Sixty times a year we need the pressure-tight body round the electric drive of an underwater gripper. Zero is its front end, where a nose screws in; a cap closes the rear, and each has a 13 mm spigot with a 32.9 mm land, 6 mm long, that carries an O-ring of 1.5 mm cord, then an M32 x 1 thread from 8 to 13 mm. Inside, a 30 mm sleeve reaches back to 78 mm and a 28 mm motor to 158 mm, with at least 15 mm for wires between motor and cap spigot. A clamp with a 36 mm bore holds the body from 117 to 149 mm. It sees 30 bar outside, in fresh or salt water, and up to 125 N sideways at the jaw tips, 125 mm ahead of zero.

Motor, wires and cap spigot need 158 + 15 + 13 = 186 mm, so I make it 189 mm long. The clamp sets the outside at 36 mm, and a 31 mm bore clears the 30 mm sleeve.

That leaves a 2.5 mm wall. The sea makes 3 x 18 / 2.5 = 22 MPa of hoop stress, and 36 MPa where the seal seats thin the wall to 1.5 mm. The side load acts 242 mm ahead of the clamp's edge: 125 x 242 = 30 N·m, on a section modulus of 2,060 mm³, is 15 MPa. 6061 carries both easily, turns well and can be anodised against salt.

Both mouths are the same. A taper from 33.9 mm leads the O-ring in, since the free ring is about 33.5 mm across. A smooth 33 mm seat follows for the land, then the M32 x 1 thread. The seat lies ahead of the thread and is wider, so the spigot's thread passes through it and the ring meets no thread crests. With equal ends the tube can be fitted either way round.

CAD program (CadQuery, mm):

```python
"""Gripper tube."""

import cadquery as cq

FINE = 1                                            # pitch of the M32 thread in both mouths
SPIGOT_L = 13
SPIGOT_LAND = 6
TUBE_D = 36
TUBE_THREAD = 32
GRIP_TUBE_L = 189


def mouth(thread, end, way):
    """Corners of the socket that takes a spigot, from the tube's end inward."""
    z = lambda along: end + way * along
    corners = [(thread + 1.9, end), (thread + 1, z(1.2)), (thread + 1, z(SPIGOT_LAND + 0.5)), (thread, z(SPIGOT_LAND + 1)), (thread, z(SPIGOT_L + 1)), (thread - FINE, z(SPIGOT_L + 1))]
    return [(d / 2, height) for d, height in corners]


def sealed_tube(d, thread, front, length):
    back = front - length
    bore = (
        cq.Workplane("XZ")
        .polyline([(0, front), *mouth(thread, front, -1), *reversed(mouth(thread, back, 1)), (0, back)])
        .close()
        .revolve(360, (0, 0), (0, 1))
    )
    return (
        cq.Workplane("XY", origin=(0, 0, back))
        .circle(d / 2)
        .extrude(length)
        .faces("|Z")
        .edges()
        .chamfer(0.3)
        .cut(bore)
    )


result = sealed_tube(TUBE_D, TUBE_THREAD, 0, GRIP_TUBE_L)
```
